Forty-eight M8 x 1 sockets, each holding a reaction column, screw into this block on a shaker and press the flanged end of a 1.6 mm acid line on a 5.5 x 2 mm rubber washer, which must be squeezed to 1.6 mm. From the middle of its underside the sockets stand in 8 by 6 places at 25 mm pitch about x = -8; their 10 mm hexagons seat 1.2 mm below the top face with their noses 7.7 mm deeper, and locking strips, 190 x 15 x 0.9 mm, lie over each row under a cover plate. Six M3 button heads, 5.7 mm wide and 1.65 mm high, hang from that plate at x = -104, 88 and 105, y = ±50, and need room in the top face. A platform of 228 x 166 mm carries the block by M3 screws at x = -81, 65 and 105, y = ±74.5; a pan of 209 x 137 x 11.5 mm fits inside it from below, with a spout 12 mm wide and 5.8 mm high leaving at x = -45 to the rear, and all lines rise through the top near x = 98.5, within y = ±46. Trifluoroacetic acid may leak here; 25 a year.

Acid can reach every face, so the block is PP, milled from solid: 48 threaded wells and a cavity don't repay a mould at this number.

The wells set the height. A nose 8.9 mm below the top plus 1.6 mm for the squeezed washer makes a flat-bottomed well 10.5 mm deep, with a 2.5 mm hole for the line. Two millimetres of floor under it bring the roof to 12.5 mm. The cavity for pan and lines takes 11.5 mm, so the block is 24 mm high.

The cavity measures 210 x 138 mm. That leaves side walls 11 mm thick, with the platform's screws in their middle.

Six grooves, 15.9 mm wide and 1.2 mm deep, seat the hexagons and hold the locking strips from turning. A slot of 93 x 7 mm lets the lines up, and a notch at the rear clears the spout. The cavity is cut last, so the block is still solid while the wells are threaded.

The part in FreeCAD (millimetres):

```python
"""Socket block."""

import FreeCAD as App
import Part
from FreeCAD import Vector

CLEAR = {3: 3.4, 4: 4.5, 5: 5.5}
ALONG, ACROSS = 8, 6
COLUMN_PITCH = 25
BLOCK_L, BLOCK_W, BLOCK_H, BLOCK_R = 220, 160, 24, 3
CAVITY_L, CAVITY_W, CAVITY_R, CAVITY_H = 210, 138, 8, 11.5
GUARD_PLAY = 0.5
GUARD_FLOOR = 5.8
SPOUT_X = -45
SPOUT_W = 12
SPOUT_R = 4
COLUMN_X = -8
COLUMNS = [(COLUMN_X + COLUMN_PITCH * (i - (ALONG - 1) / 2), COLUMN_PITCH * (j - (ACROSS - 1) / 2)) for j in range(ACROSS) for i in range(ALONG)]
PLATE_SCREWS = [(x, s * 74.5) for s in (-1, 1) for x in (COLUMN_X - 73, COLUMN_X + 73, 105)]
GUIDE_POSTS = [(COLUMN_X + sx * 96, sy * 50) for sx in (-1, 1) for sy in (-1, 1)]
HEAD_RELIEF_D, HEAD_RELIEF_H = 7.938, 2.5
RISER_X = 105
RISER_SCREWS = [(RISER_X, s * 50) for s in (-1, 1)]
SLOT_X, SLOT_L, SLOT_W = 98.5, 93, 7
SOCKET_D = 8
SOCKET_PITCH = 1
SOCKET_THREAD = 7.5
SOCKET_SEAT = -1.2
WELL_DEPTH, WELL_EXIT = 10.5, 2.5  # flat-bottomed port, and the line's way out of it
WELL_THREAD = SOCKET_THREAD + 1.5 * SOCKET_PITCH
LOCK_SPAN = COLUMN_PITCH * (ALONG - 1)
LOCK_GROOVE_W = 15.875
LOCKS = [(COLUMN_X, y) for _, y in COLUMNS[::ALONG]]


def rounded_box(length, width, height, radius):
    box = Part.makeBox(length, width, height, Vector(-length / 2, -width / 2, 0))
    return box.makeFillet(radius, [e for e in box.Edges if e.BoundBox.ZLength > height / 2])


def slot(a, b, width, height):
    """Upright slot whose end arcs are centred on a and b."""
    along = (b - a).normalize() * (width / 2)
    across = Vector(-along.y, along.x, 0)
    outline = [
        Part.LineSegment(a - across, b - across),
        Part.Arc(b - across, b + along, b + across),
        Part.LineSegment(b + across, a + across),
        Part.Arc(a + across, a - along, a - across),
    ]
    return Part.Face(Part.Wire([c.toShape() for c in outline])).extrude(Vector(0, 0, height))


def holes(points, diameter, depth):
    """Cylinders from the top of the block down."""
    return [Part.makeCylinder(diameter / 2, depth, Vector(x, y, BLOCK_H - depth)) for x, y in points]


block = rounded_box(BLOCK_L, BLOCK_W, BLOCK_H, BLOCK_R)
block = block.cut(rounded_box(CAVITY_L, CAVITY_W, CAVITY_H, CAVITY_R))

# notch for the guard's spout
notch_w = SPOUT_W + 2 * SPOUT_R
block = block.cut(Part.makeBox(notch_w, BLOCK_W, GUARD_FLOOR + GUARD_PLAY, Vector(SPOUT_X - notch_w / 2, 0, 0)))

slot_end = (SLOT_L - SLOT_W) / 2
block = block.cut(
    holes(COLUMNS, WELL_EXIT, BLOCK_H)
    + holes(PLATE_SCREWS, CLEAR[3], BLOCK_H)
    + [slot(Vector(SLOT_X, -slot_end, 0), Vector(SLOT_X, slot_end, 0), SLOT_W, BLOCK_H)]
)

# seat of the sockets' heads and their lock
seat_z = BLOCK_H + SOCKET_SEAT
block = block.cut([
    slot(Vector(x - LOCK_SPAN / 2, y, seat_z), Vector(x + LOCK_SPAN / 2, y, seat_z), LOCK_GROOVE_W, -SOCKET_SEAT)
    for x, y in LOCKS
])

block = block.cut(holes(COLUMNS, SOCKET_D, WELL_THREAD))
block = block.cut(holes(COLUMNS, SOCKET_D - SOCKET_PITCH, WELL_DEPTH))
block = block.cut(holes(GUIDE_POSTS + RISER_SCREWS, HEAD_RELIEF_D, HEAD_RELIEF_H))

result = block.removeSplitter()
Part.show(result)
```
